- Closes the rear of a motor over its encoder and carries the encoder's cable socket.
- Datum: the housing's rear face, z = 0; y up.
- Face seal: an O-ring groove in the housing, diameter 52.5 to 55.5.
- M2.5 threads in the housing on radius 22.5 at 90°, 210° and 330°. Their screws are 8 long, each with a nylon sealing washer, 5 across and 0.5 thick, under its head.
- Four M3 cap heads, 5.5 across and 3 high, stand on the housing's rear face at x, y = (26.7, 16.4), (-16.4, 26.7), (-26.7, -16.4) and (16.4, -26.7).
- Inside: a 51 mm circuit board at z = 8.5 to 9.7, notched 9.6 wide at those threads. Its plug reaches z = 13.9, with five 0.8 mm leads above it. Between housing and board stands a holder ring 35.6 across.
- Socket: seats at y = 31, centred on x = 14.3, z = 10.5. Two 2.2 mm tapping screws, 6.5 long, sit 9 apart along x. Its O-ring follows a rectangle 13.1 × 14.6 centred on z = 8.5.
- Leads rise from board to socket.
- Oil mist, IP65; room to z = 38.
- 100,000 a year.

Oil, warmth and two sealed joints suit glass-filled PBT, moulded along the shaft with one slide from above for the tower.

The round shell is 56.4 across with a 2.1 wall, so its rim covers the whole O-ring groove and still clears the board. It is 18 long, which leaves 2 mm above the plug for the leads.

The three screws pass through tubes that stand in the board's notches. Each has a 3.5 mm floor near the housing, so the screw is short and presses close to the seal. The screw holes lie inside the O-ring, so the washer under each head must seal its hole. The wells let a driver in from behind.

The tower is 15.6 wide with 2.4 walls, whose middle line lies under the socket's O-ring. Its hollow is the leads' way up. Two bosses inside it take the tapping screws in pilot holes 6 deep. Walls along the pull have 1° of draft.

The part in build123d (millimetres):

```python
"""Encoder cover. The housing's rear face, the brief's z = 0, lies at z = 132 here."""

import functools
import math
from build123d import *

WALL_DRAFT = 1
MOULD_R = 0.6
CLEAR = {2: 2.4, 2.5: 2.9, 3: 3.4}  # clearance holes
POST_R = 22.5
POSTS = 3
HOUSING_END = 132
COVER_ANGLE = 90
COVER_D, COVER_END, COVER_WALL, COVER_EDGE = 56.4, 150, 2.1, 2
WELL_D, WELL_FLOOR, TUBE_D = 5.5, 3.5, 8.4
TOWER_X, TOWER_W, TOWER_TOP, TOWER_END, TOWER_FOOT, TOWER_WALL = 14.3, 15.6, 31, 149, 12, 2.4
ENC_SOCKET_Z, ENC_SCREW_SPAN, ENC_BOSS_D, ENC_PILOT_D, ENC_PILOT = 142.5, 9, 4.6, 1.75, 6
UP = (Align.CENTER, Align.CENTER, Align.MIN)
CUT = Mode.SUBTRACT


def polar(radius, angle):
    return radius * math.cos(math.radians(angle)), radius * math.sin(math.radians(angle))


def slope(depth, angle):
    return depth * math.tan(math.radians(angle))


def both_sides(points):
    """A left half's points and their mirror images, in order round the outline."""
    return points + [(-x, y) for x, y in reversed(points)]


def outline(points, plane=Plane.XY, radius=0):
    with BuildSketch(plane) as sketch:
        with BuildLine():
            Polyline(*points, close=True)
        make_face()
        if radius:
            fillet(sketch.vertices(), radius)
    return sketch.sketch


def edges_at(part, z):
    return part.edges().filter_by_position(Axis.Z, z - 0.01, z + 0.01).filter_by(lambda edge: edge.bounding_box().size.Z < 0.01)


def facing(origin, direction):
    """A place whose Z points along direction."""
    return Plane(origin, z_dir=direction).location


def top_plane(y, x=0, z=0):
    """A level plane on the motor at height y; its sketch coordinates are -X and Z."""
    return Plane((x, y, z), x_dir=(-1, 0, 0), z_dir=(0, 1, 0))


COVER_AT = [polar(POST_R, COVER_ANGLE + 360 / POSTS * k) for k in range(POSTS)]
ENC_SCREW_X = [TOWER_X + side * ENC_SCREW_SPAN / 2 for side in (-1, 1)]
TOWER_MID = (HOUSING_END + TOWER_END) / 2 - ENC_SOCKET_Z


@functools.cache
def cover_room():
    """The hollow of the encoder cover, round its three screw tubes."""
    r, depth = COVER_D / 2 - COVER_WALL, COVER_END - COVER_WALL - HOUSING_END
    with BuildPart() as room:
        with Locations((0, 0, HOUSING_END)):
            Cone(r, r - slope(depth, WALL_DRAFT), depth, align=UP)
            with Locations(*COVER_AT):
                Cone(TUBE_D / 2, TUBE_D / 2 + slope(depth, WALL_DRAFT), depth, align=UP, mode=CUT)
        fillet(edges_at(room, HOUSING_END + depth), MOULD_R)
    return room.part


@functools.cache
def tower_shaft():
    """The lead's way down the tower, past the two bosses of the socket's screws."""
    with BuildPart() as shaft:
        with BuildSketch(top_plane(TOWER_TOP, TOWER_X, ENC_SOCKET_Z)):
            with Locations((0, TOWER_MID)):
                Rectangle(TOWER_W - 2 * TOWER_WALL, TOWER_END - HOUSING_END - 2 * TOWER_WALL)
            with GridLocations(ENC_SCREW_SPAN + ENC_BOSS_D, 0, 2, 1):
                SlotCenterToCenter(ENC_BOSS_D, ENC_BOSS_D, mode=CUT)
        extrude(amount=TOWER_FOOT + 3 - TOWER_TOP, taper=WALL_DRAFT)
        with Locations(*[facing((x, TOWER_TOP, ENC_SOCKET_Z), (0, -1, 0)) for x in ENC_SCREW_X]):
            Cone(ENC_PILOT_D / 2 + 0.03, ENC_PILOT_D / 2 - 0.03, ENC_PILOT, align=UP)
    return shaft.part


@functools.cache
def make_encoder_cover():
    length = COVER_END - HOUSING_END
    with BuildPart() as cover:
        with Locations((0, 0, HOUSING_END)):
            Cone(COVER_D / 2, COVER_D / 2 - slope(length, WALL_DRAFT), length, align=UP)
        fillet(cover.edges().filter_by(GeomType.CIRCLE).sort_by(Axis.Z)[-1], COVER_EDGE)
        lean = slope(TOWER_END - HOUSING_END, WALL_DRAFT)
        plan = [(TOWER_W / 2, HOUSING_END), (TOWER_W / 2 - lean, TOWER_END)]
        extrude(outline(both_sides(plan), top_plane(TOWER_FOOT, TOWER_X)), TOWER_TOP - TOWER_FOOT, dir=(0, 1, 0))
        add(cover_room(), mode=CUT)
        add(tower_shaft(), mode=CUT)
        with Locations(*[(x, y, HOUSING_END) for x, y in COVER_AT]):
            Cone(CLEAR[2.5] / 2 - 0.1, CLEAR[2.5] / 2, WELL_FLOOR, align=UP, mode=CUT)
            with Locations((0, 0, WELL_FLOOR)):
                Cone(WELL_D / 2, WELL_D / 2 + slope(length - WELL_FLOOR, WALL_DRAFT), length - WELL_FLOOR, align=UP, mode=CUT)
    return cover.part


result = make_encoder_cover()
```
